This shaft carries pump torque out of a dry gear case into pool water, at 2,500 rpm both ways, with 0.09 N m running and 0.17 N m at the peak. From the lower face of the bottom bearing, upward: 7 mm bore bearings at 0 to 5 and 24 to 29 mm, between them a plastic gear with an 8 mm bore at 5.5 to 12.5, a lip seal for a 6 mm shaft at 31 to 36, and an impeller with a flatted 5 mm bore at 48 to 59, held by a washer and an M3 locknut. The gear and lower bearing go on from below, the upper bearing and seal from above; 30,000 a year.

Everything is round and in line, so it is turned from 316 bar, with ground seats and one milled flat.

The diameters fall from a 9 mm collar in the middle toward both ends, in the order the pieces go on. Below it come the 8 mm gear seat, with a knurl of 8.2 mm that carries the torque, and the 7 mm bearing seat. Above it come 7 mm for the upper bearing, 6 mm for the seal and 5 mm for the impeller. The upper bearing therefore passes over the seal's track without touching it. A 15° cone opens the lip as the seal slides on, and the track is hard-chromed against wear.

The flat leaves 4.2 mm of thickness. Even a round core of that size sees only 16 x 170 / (π x 4.2³) = 12 MPa at the peak. The flat ends in a step that the impeller rests on. The M3 thread has a relief behind it, and a shoulder stops the washer.

The part in build123d (millimetres):

```python
"""Shaft, upright along Z. The lower face of the bottom bearing, from which the brief counts, lies at Z = 95."""

import math
from build123d import *

THIN = 2
BEARING_BORE = 7
BEARING_W = 5
LOWER_BEARING_Z = 95
UPPER_BEARING_Z = 119
SHAFT_D, TRACK_D, GEAR_SEAT_D, KNURL_D, BAR_D, SHAFT_FLAT, SHAFT_CHAMFER = 5, 6, 8, 8.2, 9, 1.7, 0.25
KNURL, TRACK, LEAD_IN = (100.5, 106.5), (125.5, 133), 15  # heights; the cone that leads the lip onto its track
GEAR_TOP = 107.5
THREAD_D, THREAD_PITCH, RELIEF, SHAFT_TOP = 3, 0.5, (2.2, 1), 160.2
HUB_Z = 143
DISC_Z = 152
NECK_Z = DISC_Z + THIN + 0.1  # the nut clamps its washer to this shoulder, and the flat drives the impeller
CONE_Z = TRACK[1] + round((TRACK_D - SHAFT_D) / 2 / math.tan(math.radians(LEAD_IN)), 1)
GEAR_END = [
    (BAR_D / 2, GEAR_TOP), (GEAR_SEAT_D / 2, GEAR_TOP), (GEAR_SEAT_D / 2, KNURL[1]), (KNURL_D / 2, KNURL[1]), (KNURL_D / 2, KNURL[0]), (GEAR_SEAT_D / 2, KNURL[0]),
    (GEAR_SEAT_D / 2, LOWER_BEARING_Z + BEARING_W), (BEARING_BORE / 2, LOWER_BEARING_Z + BEARING_W), (BEARING_BORE / 2, LOWER_BEARING_Z + SHAFT_CHAMFER), (BEARING_BORE / 2 - SHAFT_CHAMFER, LOWER_BEARING_Z),
]
PUMP_END = [
    (BAR_D / 2, UPPER_BEARING_Z), (BEARING_BORE / 2, UPPER_BEARING_Z), (BEARING_BORE / 2, TRACK[0] - 1), (TRACK_D / 2, TRACK[0]), (TRACK_D / 2, TRACK[1]), (SHAFT_D / 2, CONE_Z),
    (SHAFT_D / 2, NECK_Z - SHAFT_CHAMFER), (SHAFT_D / 2 - SHAFT_CHAMFER, NECK_Z), (RELIEF[0] / 2, NECK_Z), (RELIEF[0] / 2, NECK_Z + RELIEF[1]),
    (THREAD_D / 2, NECK_Z + RELIEF[1]), (THREAD_D / 2, SHAFT_TOP - THREAD_PITCH), (THREAD_D / 2 - THREAD_PITCH, SHAFT_TOP),
]

with BuildPart() as shaft:
    with BuildSketch(Plane.XZ):
        Polygon((0, LOWER_BEARING_Z), *GEAR_END[::-1], *PUMP_END, (0, SHAFT_TOP), align=None)
    revolve(axis=Axis.Z)
    with Locations((SHAFT_FLAT, 0, HUB_Z)):
        Box(SHAFT_D, SHAFT_D, SHAFT_TOP - HUB_Z, align=(Align.MIN, Align.CENTER, Align.MIN), mode=Mode.SUBTRACT)

result = shaft.part
```
